- This link takes the drive in a toy robot's gripper. It swings one finger and turns the opposite link by the same angle.
- Datum: its pivot, at the link's lower face; x rearward, y right, z up, mm.
- Swing: from 8.6° to 80° outward from straight ahead. The finger's pivot is 22.7 from the datum.
- Drive gear: 10 teeth, module 0.8, profile shift 0.4, axis at (13.7, −8.1), teeth up to z 2.7. Torque on the link up to 0.27 N m.
- Opposite link: 29 teeth to the full circle, module 0.8, axis at (0, −23.2).
- Lower bar: its upper face is at z −3.6. At the pivot its 4.6 mm post rises to z 1.0 and takes a 2.3 × 7 screw from above. At the finger a like screw comes up from below, its head seated at z −5.1.
- Finger: 3.1 thick, with a 4.75 mm hole.
- A cover passes over the pivot at z 8.2.
- One per robot, 30,000 a year.

Equal motion at 23.2 mm between axes gives 29 teeth of module 0.8, with a pitch radius of 11.6 mm. Over the swing, the two meshing points sweep 131° of the link's rim. Fourteen teeth span 161°, so at least one spare tooth remains at each end. A full ring would have to pass through the link itself.

The drive puts 0.27 / 0.0116 = 23 N on one tooth. Over 2.7 mm of face that is 23 / (2.7 × 0.8 × 0.36) = 30 MPa, high for ABS under repeated use. The roots are therefore rounded to 0.45 mm. Moulding link and teeth in one avoids a joint that would carry the same torque.

The link is 2.8 mm thick. At the pivot a socket 1 mm deep centres the lower bar's post. At the finger a 4.6 mm post, 3.6 mm long, reaches the lower bar and leaves the finger 0.5 mm of play in all. The hollow cone over the pivot carries the pivot's load: its hollow cuts through the link's full thickness around the pivot, so the cone alone joins the hub to the teeth and the arm. The boss above the finger carries no load.

CAD program (build123d, mm):

```python
"""Right sector link, drawn along x from its pivot to the finger's. Its lower face, z 0 in the brief, is at z 14.4 here."""

from functools import cache
from math import acos, atan2, cos, degrees, pi, radians, sin, tan
from build123d import *

DRAFT, LEAST_DRAFT = 0.7, 0.55
PILOT = {3: 2.4, 2.6: 2.1, 2.3: 1.85}
CLEAR = {3: 3.2, 2.6: 2.8, 2.3: 2.5}
LEAD_IN = 0.3
MODULE, OUTPUT_MODULE = 0.5, 0.8
PRESSURE = radians(20)
THINNING, PINION_THINNING = 0.06, 0.02  # the backlash comes mostly off the wheels
SMALL_TEETH = 10
SECTOR_TEETH = 29
SECTOR_ROOT_R = 0.45
LINK, LINK_ANGLE = 22.7, 50
LOWER_BAR = (8, 10.8)
UPPER_BAR = (14.4, 17.2)
BAR_WIDTH = 5.6
BAR_END_D = 7
EYE_D = 7.4
PIVOT_D = 4.6
PIVOT_SOCKET = 1
RING_D, CONE_TOP = 20.8, (12, 22.1)


def polar(r, angle, about=(0, 0)):
    return about[0] + r * cos(radians(angle)), about[1] + r * sin(radians(angle))


def bearing(a, b):
    return degrees(atan2(b[1] - a[1], b[0] - a[0]))


def box(x0, x1, y0, y1, r=0):
    return [(x0, y0, r), (x1, y0, r), (x1, y1, r), (x0, y1, r)]


def strip(a, b, width, round_ends=False):
    """The corners of a bar from a to b."""
    way, r = bearing(a, b), width / 2
    reach = r * round_ends
    return [(*polar(r, way + turn, polar(out, way, end)), reach) for end, out, turn in ((a, -reach, 90), (a, -reach, -90), (b, reach, -90), (b, reach, 90))]


def outline(corners, inset=0.0, z=0.0):
    """A flat sketch through corners (x, y) or (x, y, radius), moved in by inset."""
    points = [Vector(c[0], c[1], z) for c in corners]
    hand = 1 if sum(a.cross(b).Z for a, b in zip(points, points[1:] + points[:1])) > 0 else -1
    turns = []
    for k, c in enumerate(corners):
        come, go = (points[k] - points[k - 1]).normalized(), (points[(k + 1) % len(points)] - points[k]).normalized()
        turn = atan2(come.cross(go).Z, come.dot(go)) * hand
        inward = Vector(-(come + go).Y, (come + go).X).normalized() * hand
        corner = points[k] + inward * (inset / cos(turn / 2))
        r = max(c[2] - inset * (1 if turn > 0 else -1), 0.05) if len(c) > 2 and c[2] else 0
        leg, bulge = r * tan(abs(turn) / 2), r * (1 / cos(turn / 2) - 1) * (1 if turn > 0 else -1)
        turns.append((corner - come * leg, corner + inward * bulge, corner + go * leg, r))
    edges = []
    for (start, middle, end, r), following in zip(turns, turns[1:] + turns[:1]):
        if r:
            edges.append(Edge.make_three_point_arc(start, middle, end))
        if (following[0] - end).length > 1e-6:
            edges.append(Edge.make_line(end, following[0]))
    return Face(Wire(edges))


def lofted(sketches, ruled=True):
    return Solid.make_loft([s.outer_wire() for s in sketches], ruled)


def prism(corners, z0, z1, draft=DRAFT, inset=0.0, on=Plane.XY):
    """An outline drawn from z0 to z1, narrowing toward z1 by the draft."""
    start = outline(corners, inset, z0)
    if not draft:
        return on * Solid.extrude(start, (0, 0, z1 - z0))
    return on * lofted([start, outline(corners, inset + abs(z1 - z0) * tan(radians(draft)), z1)])


def pin(at, d, z0, z1, draft=DRAFT, end_d=None, on=Plane.XY):
    """A round boss or hole from z0 to z1, narrowing toward z1 by the draft or to end_d."""
    length, base = abs(z1 - z0), Plane((at[0], at[1], z0), x_dir=(1, 0, 0), z_dir=(0, 0, z1 - z0))
    end_d = d - 2 * length * tan(radians(draft)) if end_d is None else end_d
    return on * (Solid.make_cylinder(d / 2, length, base) if end_d == d else Solid.make_cone(d / 2, end_d / 2, length, base))


def peg(at, d, z0, z1):
    """A dowel from z0, with a lead-in at its end z1."""
    way = 1 if z1 > z0 else -1
    return Pos(*at) * turned([(0, z0), (d / 2, z0), (d / 2, z1 - way * LEAD_IN), (d / 2 - LEAD_IN, z1), (0, z1)])


def turned(profile, angle=360):
    """A profile of (r, z) or (r, z, radius) revolved about z."""
    return Solid.revolve(Plane.XZ * outline(profile), angle, Axis.Z)


def grow(*features):
    add(list(features))


def cut(*features):
    add(list(features), mode=Mode.SUBTRACT)


def toothed(count, module, shift=0.0, z=0.0, phase=0.0, sector=None, pressure=PRESSURE, thinning=None, root_r=0.0):
    """Involute teeth, one centred on phase; sector (from, to) keeps only those between two angles; root_r rounds their roots."""
    pitch_r, thinning = module * count / 2, thinning or (PINION_THINNING if count <= SMALL_TEETH else THINNING)
    base, root = pitch_r * cos(pressure), pitch_r + module * (shift - 1.25)
    tip = pitch_r + module * (shift + (0.9 if count < SMALL_TEETH else 1))
    involute = lambda a: tan(a) - a
    half = lambda r: degrees((module * (pi / 2 + 2 * shift * tan(pressure)) - thinning) / (2 * pitch_r) + involute(pressure) - involute(acos(min(base / r, 1))))
    foot = max(base, root) if count < 20 else root
    spot = lambda r, a: Vector(*polar(r, a), z)
    middles = [phase + 360 * k / count for k in range(-count, 2 * count)]
    middles = [a for a in middles if sector[0] <= a <= sector[1]] if sector else middles[count:2 * count]
    edges = []
    for a in middles:
        flank = [root, foot, (foot + tip) / 2, tip]
        rise, fall = ([spot(r, a + side * half(r)) for r in flank] for side in (-1, 1))
        radial = foot > root + 0.02
        tooth = [Edge.make_three_point_arc(rise[radial], *rise[2:]), Edge.make_line(rise[3], fall[3]), Edge.make_three_point_arc(fall[3], fall[2], fall[radial])]
        edges += [Edge.make_line(*rise[:2]), *tooth, Edge.make_line(fall[1], fall[0])] if radial else tooth
        if sector and a == middles[-1]:
            edges.append(Edge.make_three_point_arc(fall[0], spot(root, (a + middles[0]) / 2 + 180), spot(root, middles[0] - half(root))))
        else:
            edges.append(Edge.make_line(fall[0], spot(root, a + 360 / count - half(root))))
    face = Face(Wire(edges))
    roots = [v for v in face.vertices() if Vector(v.X, v.Y).length < root + 0.01]
    return face.fillet_2d(root_r, roots) if root_r else face


def teeth(count, z0, z1, shift=0.0, module=MODULE, **more):
    extrude(toothed(count, module, shift, z0, **more), amount=z1 - z0, dir=(0, 0, 1))


O = (0, 0)
TIP = (LINK, 0)
BOSS_LENGTH = 5.5
PIVOT_SEAT = UPPER_BAR[1] - 0.5


def bar(z0, z1, start=3.8):
    """A link from face z0 to its outer face z1, which has a sunk panel."""
    grow(prism(strip(O, TIP, BAR_WIDTH), z0, z1, 0), pin(O, BAR_END_D, z0, z1, 0), pin(TIP, EYE_D, z0, z1, 0))
    cut(prism(box(start, LINK - 4.6, -1.5, 1.5, 0.6), z1, z1 + (0.5 if z0 > z1 else -0.5), 0))


def pivot_post(at, z0, z1, depth):
    """A pivot from a bar's face z0 to the other bar at z1, with the pilot for the screw that joins them."""
    way = 1 if z1 > z0 else -1
    grow(peg(at, PIVOT_D, z0, z1))
    cut(pin(at, PILOT[2.3] + 0.05, z1, z1 - way * depth, LEAST_DRAFT))


def pivot_socket():
    """The inner pivot's post enters the upper bar and centres it."""
    cut(pin(O, PIVOT_D + 0.04, UPPER_BAR[0], UPPER_BAR[0] + PIVOT_SOCKET, 0), pin(O, CLEAR[2.3], *UPPER_BAR, 0))


def sector_link(phase, sector):
    z0, z1 = UPPER_BAR
    d, top = CONE_TOP
    bar(z0, z1, 11.5)
    teeth(SECTOR_TEETH, z0, z1, module=OUTPUT_MODULE, phase=phase, sector=sector, root_r=SECTOR_ROOT_R)
    grow(pin(O, RING_D, z1, top, end_d=d))
    cone = turned([(RING_D / 2 - 0.8, z1), (d / 2 - 0.8, top), (12, top), (12, z1)])
    cut(*(prism(strip(polar(6.6, 45 * k), polar(11, 45 * k), 1.9), z1 + 0.4, top, 0) & cone for k in range(8)))
    cut(turned([(4.3, z0), (8.9, z0), (8.8, z1 - 0.9), (5.4, top - 1.9), (4.4, top - 1.9)]))
    cut(pin(O, 6, top, PIVOT_SEAT, 1))
    pivot_socket()


LEFT_TOOTH = 90 - (180 + LINK_ANGLE)
RIGHT_TOOTH = -LEFT_TOOTH + 180 / SECTOR_TEETH


@cache
def make_right_sector_link():
    with BuildPart() as part:
        sector_link(RIGHT_TOOTH, (RIGHT_TOOTH - 70, RIGHT_TOOTH + 104))
        grow(pin(TIP, 4.9, UPPER_BAR[1], UPPER_BAR[1] + BOSS_LENGTH + 1, 2))
        pivot_post(TIP, UPPER_BAR[0], LOWER_BAR[1], 11.5)
    return part.part


result = make_right_sector_link()
```
